This frame carries the outer ends of the right-hand running gear of a tracked pool robot.

Datum: x outward from the ends of the chassis posts, y rearward from the pulley, z from the floor. Places are y/z.
- Chassis posts for 4.2 mm screws: -104/50, 92/48, 184/48.
- Roller shafts, 8 mm, ending at x 8.5: -174/47, 280/47; up to 260 N each at stall.
- Guide wheel posts, 12 mm, ending at x 2.8: ±60/104.
- Pulley at 0/118: 9.5 mm bore from x -12.8 to -0.5; 170 N at stall.
- Side panel: 6 mm pegs at -40/76 and 88/84; 3.5 mm screws from below at x 4.5, y -130, 70 and 235, under z 36.
- Side wheel, 30 × 8 mm, with two 0.8 mm washers on a 4 × 20 mm pin along y, at x 15.5, 20/52.

The panel leaves 13 mm outward, but little over 10 mm at the frame's lower edge toward the rear, and 18 mm at the wheel. Chlorinated water. 20,000 a year.

Two shafts, two guide posts and the pulley must stay in line over 454 mm, so one ABS moulding holds them all. A 2.8 mm plate with a rim 10 mm deep and five cross ribs gives stiffness without thick sections.

The shafts end in blind sockets with 0.3 mm of end play, which also keep them from wandering out. The guide posts pass through 12.2 mm holes.

A hollow stub, 9.25 mm at its tip, reaches 11.5 mm into the pulley. With 170 N about 6.5 mm from the plate, its root sees about 14 MPa. A sharp corner would more than triple that, past the 40 MPa or so at which ABS yields. A 0.5 mm radius holds the peak to about 2.3 times, or 32 MPa, which ABS carries for short stalls. The radius takes up the 0.5 mm gap between plate and pulley, and a pulley that drifts outward would ride up on it. The pulley's designer is therefore asked for a 0.5 mm chamfer at the mouth of the bore.

The front panel peg sits in a round hole and locates the panel. The rear hole is a slot, since two long mouldings shrink differently. Two cheeks hold the side wheel's pin in notches open to the outside. Wheel, washers and pin drop in together, and the panel traps them.

CAD program (CadQuery, mm):

```python
"""Right side frame. Here x runs outward from the robot's middle: the brief's x 0 is at FRAME_X, 195.5. y and z are the brief's."""

import math
import cadquery as cq

DRAFT = 0.7  # degrees, on bosses, ribs and bores
WALL = 2.8  # the plate
SLOT_PLAY = 1  # each way, for a peg or screw far from the one that locates
FRONT_Y, REAR_Y, ROLLER_Z = -174, 280, 47  # the roller shafts
SHAFT_D = 8
SHAFT_X = 204
SHAFTS = [(FRONT_Y, ROLLER_Z), (REAR_Y, ROLLER_Z)]
DRIVE_Z = 118
PULLEY_PIN = 9.5
STUB_ROOT_R = 0.5  # as deep as the gap to the pulley, whose bore needs a 0.5 chamfer to clear it
GUIDE_Y = 60
GUIDE_Z = 104
POST_D = 12
GUIDE_POSTS = [(-GUIDE_Y, GUIDE_Z), (GUIDE_Y, GUIDE_Z)]
FRAME_X, FRAME_LOW, FRAME_ROOT_R = 195.5, 36, 1
FRAME_POSTS, FRAME_RIBS = [(-104, 50), (92, 48), (184, 48)], (-90, -15, 45, 125, 205)
PANEL_PEGS, PANEL_PEG_D = [(-40, 76), (88, 84)], 6
PANEL_SCREWS = [(200, y) for y in (-130, 70, 235)]
WHEEL_AT = (211, 20, 52)
WHEEL_W = 8
WHEEL_PIN = (4, 20)
WASHER_T = 0.8
TUB_X = 162
TONGUE_X = (150, 158)
ADAPTER_L = 30


def tan(degrees):
    return math.tan(math.radians(degrees))


def boss(spots, d, root, tip, on="YZ", draft=DRAFT):
    """Round bosses or pockets square to a plane, d across at the tip and wider by their draft at the root."""
    height = abs(tip - root)
    way = cq.Vector(0, 0, 1 if tip > root else -1)
    cone = cq.Solid.makeCone(d / 2 + height * tan(draft), d / 2, height, cq.Vector(0, 0, 0), way)
    return (
        cq.Workplane(on)
        .workplane(offset=root)
        .pushPoints(spots)
        .eachpoint(lambda loc: cone.moved(loc), useLocalCoordinates=True)
    )


def pin_hole(spots, d, start, end):
    return cq.Workplane("YZ").workplane(offset=start).pushPoints(spots).circle(d / 2).extrude(end - start)


def pilot(spots, screw, mouth, floor):
    """Drafted holes for thread-forming screws, of the pilot's size 7 mm in from the mouth."""
    return boss(spots, PILOT[screw] - 2 * (abs(floor - mouth) - 7) * tan(0.55), mouth, floor, "XY", 0.55)


def block(u0, u1, v0, v1, root, tip, draft=DRAFT):
    """A rib, pad or pocket square to the frame, of this size at the tip and wider by its draft at the root."""
    grow = abs(tip - root) * tan(draft)
    return (
        cq.Workplane("YZ")
        .workplane(offset=root)
        .center((u0 + u1) / 2, (v0 + v1) / 2)
        .rect(abs(u1 - u0) + 2 * grow, abs(v1 - v0) + 2 * grow)
        .extrude(tip - root, taper=draft)
    )


PILOT = {2.9: 2.3, 3.5: 2.8, 4.2: 3.3}  # moulded holes for thread-forming screws
CLEAR = {2.9: 3.2, 3.5: 3.9, 4.2: 4.6}
PULLEY_X = (TUB_X - 1.5, TONGUE_X[0] + ADAPTER_L, FRAME_X - 0.5)  # inner end, web, outer end
CHEEK_GAP = WHEEL_W / 2 + WASHER_T + 0.15


def outline(less, r):
    """The frame's outline, drawn in by less, with its four end corners rounded."""
    points = [
        (FRONT_Y - 14 + less, FRAME_LOW + less),
        (REAR_Y + 14 - less, FRAME_LOW + less),
        (REAR_Y + 14 - less, 58 - less),
        (GUIDE_Y + 14, GUIDE_Z + 14 - less),
        (0, DRIVE_Z + 16 - less),
        (-GUIDE_Y - 14, GUIDE_Z + 14 - less),
        (FRONT_Y - 14 + less, 58 - less),
    ]
    return cq.Sketch().polygon(points + points[:1]).vertices("<X or >X").fillet(r)


def side_frame():
    """Carries the outer ends of shafts, guide posts and pulley, behind the side panel."""
    x, face, (wx, wy, wz) = FRAME_X, FRAME_X + WALL, WHEEL_AT

    pockets = (
        cq.Workplane("YZ")
        .workplane(offset=x + 10.1)
        .placeSketch(outline(2.2, 6))
        .extrude(face - x - 10.1, taper=1)
    )
    for y in FRAME_RIBS:  # from rim to rim
        pockets = pockets.cut(block(y - 0.8, y + 0.8, FRAME_LOW, DRIVE_Z + 16, face - 1, x + 9))

    frame = cq.Workplane("YZ").workplane(offset=x).placeSketch(outline(0, 8)).extrude(10, taper=1)
    frame = frame.cut(pockets)
    frame = frame.union(boss(SHAFTS, SHAFT_D + 5, face - 1, SHAFT_X + 2.5))
    for at, y in PANEL_SCREWS:
        frame = frame.union(block(y - 3.6, y + 3.6, FRAME_LOW + 1, FRAME_LOW + 14, face - 1, at + 4))
    for way in (-1, 1):  # two cheeks carry the side wheel's pin
        frame = frame.union(
            block(wy + way * (CHEEK_GAP + 0.1), wy + way * (WHEEL_PIN[1] / 2 + 2), wz - 4, wz + 4, face - 1, wx + 0.8, draft=0.5)
        )

    def at_root(edge):
        """Edges on the pockets' floor, and the upright ones where ribs and screw pads meet the rim."""
        p = edge.Center()
        upright = face + 2.5 < p.x < face + 3.3
        pad_corner = abs(p.z - (FRAME_LOW + 14)) < 1
        return abs(p.x - face) < 0.01 or (upright and not pad_corner)

    frame = frame.edges().filter(at_root).fillet(FRAME_ROOT_R)

    frame = frame.cut(boss(SHAFTS, SHAFT_D + 0.05, x - 0.1, SHAFT_X + 0.3, draft=0.55))
    frame = frame.cut(pin_hole(GUIDE_POSTS, POST_D + 0.2, x - 1, face + 1))
    frame = frame.union(boss([(0, DRIVE_Z)], PULLEY_PIN - 0.25, x + 1, PULLEY_X[1] + 3.5, draft=0.5))
    # the root of the pulley's stub
    frame = frame.edges(cq.selectors.NearestToPointSelector((x, 0, DRIVE_Z))).fillet(STUB_ROOT_R)
    frame = frame.cut(boss([(0, DRIVE_Z)], 4.6, face + 0.1, PULLEY_X[1] + 5.5))
    frame = frame.cut(pin_hole(FRAME_POSTS, CLEAR[4.2], x - 1, face + 1))

    # the front peg locates the panel, the rear one only keeps it level
    frame = frame.cut(pin_hole(PANEL_PEGS[:1], PANEL_PEG_D, x - 1, face + 1))
    (y0, z0), (y1, z1) = PANEL_PEGS
    slot_d = PANEL_PEG_D + 0.1
    frame = frame.cut(
        cq.Workplane("YZ")
        .workplane(offset=x - 1)
        .center(y1, z1)
        .slot2D(2 * SLOT_PLAY + slot_d, slot_d, math.degrees(math.atan2(z1 - z0, y1 - y0)))
        .extrude(WALL + 2)
    )
    frame = frame.cut(pilot(PANEL_SCREWS, 3.5, FRAME_LOW - 0.1, FRAME_LOW + 12))

    # the hollows of the two cheeks, notches for the pin, and a window for the side wheel
    gap, r = CHEEK_GAP, WHEEL_PIN[0] / 2 + 0.05
    for way in (-1, 1):
        frame = frame.cut(
            block(wy + way * (gap + 2.2), wy + way * WHEEL_PIN[1] / 2, wz - 1.8, wz + 1.8, x - 0.1, wx - 4, draft=0.5)
        )
    frame = frame.cut(
        block(wy - WHEEL_PIN[1] / 2 - 0.2, wy + WHEEL_PIN[1] / 2 + 0.2, wz - r, wz + r, wx + 2, wx - r + 0.05, draft=0.5)
    )
    return frame.cut(block(wy - gap + 0.1, wy + gap - 0.1, wz - 16, wz + 13, x - 1, wx, draft=0))


result = side_frame()
```
